Heights run from the plane where the joint parts from its neighbour, into the joint.

- Job: hold a strain wave gear's fixed ring true to the output bearing, so that the gear can be meshed on a bench before it enters the housing.
- Output bearing: crossed roller, Ø65 outside, from 6.5 to 16.5; rollers on Ø52.5.
- Fixed gear ring: Ø70, front face at 40.8, 7.5 thick, twelve M3 clearance holes on Ø62, the first at 15°.
- A flexing steel cup, Ø50.4, turns between them.
- Housing: bore Ø71.8, front face at 13, eight M4 threads (the first at 22.5°) and a Ø2 dowel (at 180°) on Ø80. Joint outside Ø90.
- A clamp ring presses on the bearing from the front; its back face ends at 7.3.
- Grease must not escape along the housing's bore.
- Loads: 56 N m peak torque from the motor, and about as much tilting; 114 N m of torque when the arm is forced round against the slipping brake (0.8 N m on the motor shaft, times the gear's 100, over its efficiency of 0.7).
- 6,000 a year.

One sleeve carries both seats, so the housing's errors cannot shift the cup against the gear ring. It is turned from 6061-T6 tube, drilled, tapped and anodised.

The bearing seat is Ø65 and 9 mm deep, against a shoulder bored to Ø56 that clears rollers and cup. The bearing stands 1 mm proud. The flange's face lies at 7.5, so 0.2 mm stays open to the clamp ring and the screws' force goes into the bearing.

At the far end a pilot Ø70, 2 mm deep, centres the gear ring. Its wall is only 0.89 mm, which the housing's bore backs with 0.02 mm of play. Twelve M3 threads, 7.5 deep, hold the ring. At 1.1 N m each screw pulls about 1.8 kN, and friction bears 12 × 1,830 × 0.15 × 0.031 = 102 N m: enough for the motor's 56, but not for the slipping brake's 114. So these screws, of grade 12.9, must be drawn to 1.6 N m: each then pulls about 2.7 kN, which 6.5 mm of thread in 6061-T6 bears easily, and friction bears 12 × 2,670 × 0.15 × 0.031 = 149 N m.

The Ø90 flange is 5.5 mm thick and takes the eight M4 screws and the dowel. An O-ring groove behind it keeps the grease in.

CAD program (FreeCAD, mm):

```python
"""Large bearing ring."""

import math
import FreeCAD as App
import Part
from FreeCAD import Vector

GAP = 0.5  # each link stands back so far from the plane in which two links part
LOCATE = 0.02
HUB_T = 3
SPLINE_PILOT = 2
SLEEVE_WALL = 0.9
KEY_HOLE = 2.1
RING_KEY_ANGLE = 180
O_GROOVE = (0.75, 1.3)
PITCH = {2: 0.4, 2.5: 0.45, 3: 0.5, 4: 0.7, 5: 0.8, 6: 1, 10: 0.75, 12: 1, 16: 1.5, 17: 1}  # M10 to M17 are fine threads
CLEARANCE = {2: 2.4, 2.5: 2.9, 3: 3.4, 4: 4.5, 5: 5.5, 6: 6.6}

# The large joint. z runs from the gap at its output into the housing.
d = 90  # barrel
front = 13  # the housing's front face
clamp = (6, 80, 4, 16)  # ring before the output bearing: thickness, bolt circle, thread, screw length
roller = (40, 65, 10, 52.5)  # crossed roller bearing: bore, outside, width, rollers' circle
spline = (70, 7.5, 62, 12)  # circular spline: outside, width, bolt circle, screws
cup_l = 21.3  # flexspline: length below the circular spline

gear_room = spline[0] + 2 * SLEEVE_WALL
z_roller = GAP + clamp[0]
z_hub = z_roller + roller[2]
z_boss = z_hub + HUB_T
z_spline = z_boss + cup_l

CLAMP_SCREWS = 8
SPLINE_SCREW = 14


def half_outline(outside, inside):
    """(r, z) round half a section, from two lists of (diameter, z) or (diameter, z, chamfer) that both run up the axis."""
    corners = [(p[0] / 2, p[1], p[2] if len(p) > 2 else 0) for p in outside + inside[::-1]]
    points = []
    for k, (r, z, cut) in enumerate(corners):
        if not cut:
            points.append((r, z))
            continue
        for other in (corners[k - 1], corners[(k + 1) % len(corners)]):
            share = cut / math.dist((r, z), other[:2])
            points.append((r + (other[0] - r) * share, z + (other[1] - z) * share))
    return points


def spaced(count):
    return [180 / count + 360 * k / count for k in range(count)]


def circle_of(pcd, z, angles):
    """Places on a bolt circle."""
    return [Vector(pcd / 2 * math.cos(math.radians(a)), pcd / 2 * math.sin(math.radians(a)), z) for a in angles]


def o_ring_z():
    return front + 2.8


def make_bearing_ring():
    """A sleeve that carries the crossed roller bearing at one end and the circular spline at the other, so that the housing has no part in centring the mesh."""
    ring_front, back = z_roller + 1, z_spline + SPLINE_PILOT
    sleeve, lip = gear_room - LOCATE, math.ceil(roller[3] + 3.5)
    groove = gear_room - 2 * O_GROOVE[0]
    groove_z0, groove_z1 = o_ring_z() - O_GROOVE[1] / 2, o_ring_z() + O_GROOVE[1] / 2

    outside = [(d, ring_front, 0.3), (d, front, 0.3), (sleeve, front),
               (sleeve, groove_z0), (groove, groove_z0), (groove, groove_z1), (sleeve, groove_z1),
               (sleeve, back, 0.3)]
    inside = [(roller[1], ring_front, 0.4), (roller[1], z_hub), (lip, z_hub), (lip, z_spline),
              (spline[0], z_spline), (spline[0], back, 0.3)]
    points = [Vector(r, 0, z) for r, z in half_outline(outside, inside)]
    section = Part.Face(Part.makePolygon(points + points[:1]))
    ring = section.revolve(Vector(0, 0, 0), Vector(0, 0, 1), 360)

    # through holes in the flange, for the clamp screws and the key
    flange_l = front - ring_front + 2
    holes = [Part.makeCylinder(CLEARANCE[clamp[2]] / 2, flange_l, p)
             for p in circle_of(clamp[1], ring_front - 1, spaced(CLAMP_SCREWS))]
    holes += [Part.makeCylinder(KEY_HOLE / 2, flange_l, p)
              for p in circle_of(clamp[1], ring_front - 1, [RING_KEY_ANGLE])]

    # A blind thread is drilled three pitches deeper
    thread = 3
    depth = SPLINE_SCREW - spline[1] + 1
    drill_depth = depth + 3 * PITCH[thread]
    core_d = thread - PITCH[thread]
    for p in circle_of(spline[2], z_spline, spaced(spline[3])):
        tapped = Part.makeCylinder(thread / 2, depth + 1, p - Vector(0, 0, depth))
        core = Part.makeCylinder(core_d / 2, drill_depth, p - Vector(0, 0, drill_depth))
        holes.append(tapped.fuse(core))

    return ring.cut(holes)


result = make_bearing_ring()
Part.show(result)
```
